Inside a folding drone, one part must roof the battery bay, carry the main board and hold the battery's contacts. Datum: floor z 0, centre line x 0, tail toward +y; mm.

- Battery: 33.2 wide, top z 22.1, inner end at y -13; it slides in from the tail.
- Supports: bosses with tops at z 22.4 and 1.7 mm screws at (±14.5, -26) and (±20.6, 22).
- Main board: 32 × 70 × 0.8, underside z 26.8, holes at (±13, -7.5) and (±13, 13.5) for 1.7 × 5 screws, which must not reach the battery.
- Contact header: 11 wide, y -19.3 to -14.9, z 12.5 to 22.25. It must float a little to find the battery. Its two contacts, 3 high at x ±2.5, z 17, reach back into the battery; its two leads, 1.8 thick, leave its front at the same places and rise ahead of it to the board.
- Hull end wall, y -14.4 to -13.45, and two buttresses ahead of it end at z 12.5. The header stands on the buttresses.
- Two foam pads, 7 square and 3 thick, centred at x ±11, z 17, push the battery back against its latch when squeezed to 2.
- Hull partitions at x ±17 to ±18.2, y 41.5 to 57.5, end at z 19.5; arm wires beyond them must stay out of the bay.
- 100,000 a year.

One ABS injection moulding does all three jobs: a 1.1 mm plate on the bosses at z 22.4, which leaves 0.3 mm over the battery.

Four posts 3.3 mm high lift the board to its level. Ribs 1.2 mm thick along the plate's edges stiffen it.

Below, the header sits in a pocket with 0.15 mm of play on each side, so it can shift to meet the battery's contacts. Walls beside the pocket back the foam pads 2 mm from the battery's end, which squeezes them by 1 mm. Skirts at the rear come down to within 0.05 mm of the hull's partitions and shut the wires out, and a 3 mm fence on top stands behind the wires' slack.

A notch at the front lets the battery leads up to the board. Two windows of 21 × 22 mm open the plate under the board. Everything is drawn vertically, so the tool needs no slide.

The part in FreeCAD (millimetres):

```python
"""Tray. The roof of the battery bay, from its end wall to the tail."""

import math
import FreeCAD as App
import Part
from FreeCAD import Vector

SEAM_Z = 19.5  # where the upper and lower shells meet
DRAFT = 1
BOSS_DRAFT = 0.7
PILOT_D = 1.3
CLEAR_D = 1.9
BOSS_D = 3.6
PACK_W, PACK_Y, PACK_Z, PACK_PLAY = 33.2, (-13, 70), (8.6, 22.1), 0.3  # its end stands 7 out of the tail as a grip
OVERTRAVEL, END_WALL_Z = 0.4, 12.5  # the cartridge goes so far past its latch before it meets the bay's end wall
BAY_END, BAY_SIDE, PARTITION_Y = PACK_Y[0] - OVERTRAVEL, PACK_W / 2 + PACK_PLAY, (41, 57.5)
STOUT_T = 1.2
TRAY_Z, TRAY_T = PACK_Z[1] + PACK_PLAY, 1.1
TRAY_X, TRAY_Y = 17.4, (-29, 59.5)
TRAY_SCREWS = [(14.5, -26), (20.6, 22)]


def peg(at, root, tip, d, draft=DRAFT):
    """A round boss or core pin from its root height to its tip height, d across at the tip."""
    way = math.copysign(1, tip - root)
    height = abs(tip - root)
    return Part.makeCone(d / 2 + height * math.tan(math.radians(draft)), d / 2, height, Vector(*at, root), Vector(0, 0, way))


def pad(x, y, root, tip, draft=DRAFT):
    """A rib or pocket from its root height to its tip height, where it spans x and y."""
    grow = abs(tip - root) * math.tan(math.radians(draft))
    (x0, x1), (y0, y1) = sorted(x), sorted(y)
    wires = []
    for g, z in ((grow, root), (0, tip)):
        points = [Vector(x0 - g, y0 - g, z), Vector(x1 + g, y0 - g, z), Vector(x1 + g, y1 + g, z), Vector(x0 - g, y1 + g, z)]
        wires.append(Part.makePolygon(points + points[:1]))
    return Part.makeLoft(wires, True, True)


def both(shapes):
    """Features of the left side with their twins on the right."""
    return [*shapes, *(s.mirror(Vector(0, 0, 0), Vector(1, 0, 0)) for s in shapes)]


def pilot(at, mouth, end):
    return peg(at, mouth, end, PILOT_D - 0.04, BOSS_DRAFT)


def slab(half, y0, y1, radius):
    """A piece of the tray's thickness with rounded corners, half to each side of the middle."""
    box = Part.makeBox(2 * half, y1 - y0, TRAY_T, Vector(-half, y0, TRAY_Z))
    return box.makeFillet(radius, [e for e in box.Edges if e.BoundBox.ZLength > TRAY_T / 2])


def slot(half, y, width):
    """A piece of the tray's thickness with round ends, centred half to each side of the middle."""
    r = width / 2
    a, b = Vector(half, y - r, TRAY_Z), Vector(half, y + r, TRAY_Z)
    c, d = Vector(-half, y + r, TRAY_Z), Vector(-half, y - r, TRAY_Z)
    outline = Part.Wire([
        Part.Arc(a, Vector(half + r, y, TRAY_Z), b).toShape(),
        Part.LineSegment(b, c).toShape(),
        Part.Arc(c, Vector(-half - r, y, TRAY_Z), d).toShape(),
        Part.LineSegment(d, a).toShape(),
    ])
    return Part.Face(outline).extrude(Vector(0, 0, TRAY_T))


BOARD_Y = 3
BOARD_Z = 26.8
HEADER_W, HEADER_PLAY, HEADER_Y = 11, 0.15, (BAY_END - 5.9, BAY_END - 1.5)  # it floats in a pocket of the tray, and hangs on the board by two soft leads only
CONTACT_X = 2.5
CONTACT_Z = 17
PAD_W, PAD_AT, PAD_SQUEEZED = 7, (11, 17), 2  # two foam pads press the cartridge back against its latch
BOARD_HOLES = (13, 10.5)


def corners(x, y):
    return [(x, y), (-x, -y), (x, -y), (-x, y)]


def board_posts():
    return [(x, BOARD_Y + y) for x, y in corners(*BOARD_HOLES)]


top, wide, low = TRAY_Z + TRAY_T, BAY_SIDE + 0.2 + STOUT_T, END_WALL_Z + 0.3
pocket_x, pocket_y = HEADER_W / 2 + HEADER_PLAY, (HEADER_Y[0] - HEADER_PLAY, HEADER_Y[1] + HEADER_PLAY)

tray = slab(TRAY_X, *TRAY_Y, 1.5).fuse([
    slab(wide, PARTITION_Y[0] - 2, TRAY_Y[1], 1.5),
    slot(TRAY_SCREWS[1][0], TRAY_SCREWS[1][1], 5),
]).removeSplitter()
holes = [Part.makeCylinder(CLEAR_D / 2, TRAY_T, Vector(hand * x, y, TRAY_Z)) for x, y in TRAY_SCREWS for hand in (1, -1)]
# The notch for the battery's leads, and two windows under the board
notch = slab(10, pocket_y[0] - 14, pocket_y[0] - 2, 2)
windows = [slab(10.5, y - 11, y + 11, 3) for y in (0.5, 26.5)]
tray = tray.cut([*holes, notch, *windows])

# Above: the board's posts, two edge ribs, and a fence behind the rear arms' slack
above = [peg(at, top, BOARD_Z, BOSS_D + 0.2) for at in board_posts()]
above += both([pad((TRAY_X - 0.1 - STOUT_T, TRAY_X - 0.1), (-22, 44), top, top + 1.4)])
above.append(pad((-15, 15), (TRAY_Y[1] - 0.2 - STOUT_T, TRAY_Y[1] - 0.2), top, top + 3))
tray = tray.fuse(above).removeSplitter()

# Below: the header's pocket, the walls that carry the foam pads, and skirts that end just above the hull's partitions
pad_y = PACK_Y[0] - PAD_SQUEEZED
below = [
    pad((-pocket_x - STOUT_T, pocket_x + STOUT_T), (pocket_y[0] - STOUT_T, pocket_y[1] + STOUT_T), TRAY_Z, low, 0.5),
    *both([
        pad((pocket_x + 0.5, PAD_AT[0] + PAD_W / 2 + 0.3), (pad_y - STOUT_T, pad_y - 0.04), TRAY_Z, low, 0.5),
        pad((BAY_SIDE + 0.1, wide - 0.1), PARTITION_Y, TRAY_Z, SEAM_Z + 0.05),
    ]),
]
tray = tray.fuse(below).removeSplitter()
tray = tray.cut([
    pad((-pocket_x, pocket_x), pocket_y, low - 1, TRAY_Z, 0.5),
    pad((-CONTACT_X - 1.2, CONTACT_X + 1.2), (pocket_y[0] - 2, BAY_END + 1), low - 1, CONTACT_Z + 2),
    *(pilot(at, BOARD_Z + 0.1, TRAY_Z - 0.1) for at in board_posts()),
])

result = tray.removeSplitter()
Part.show(result)
```
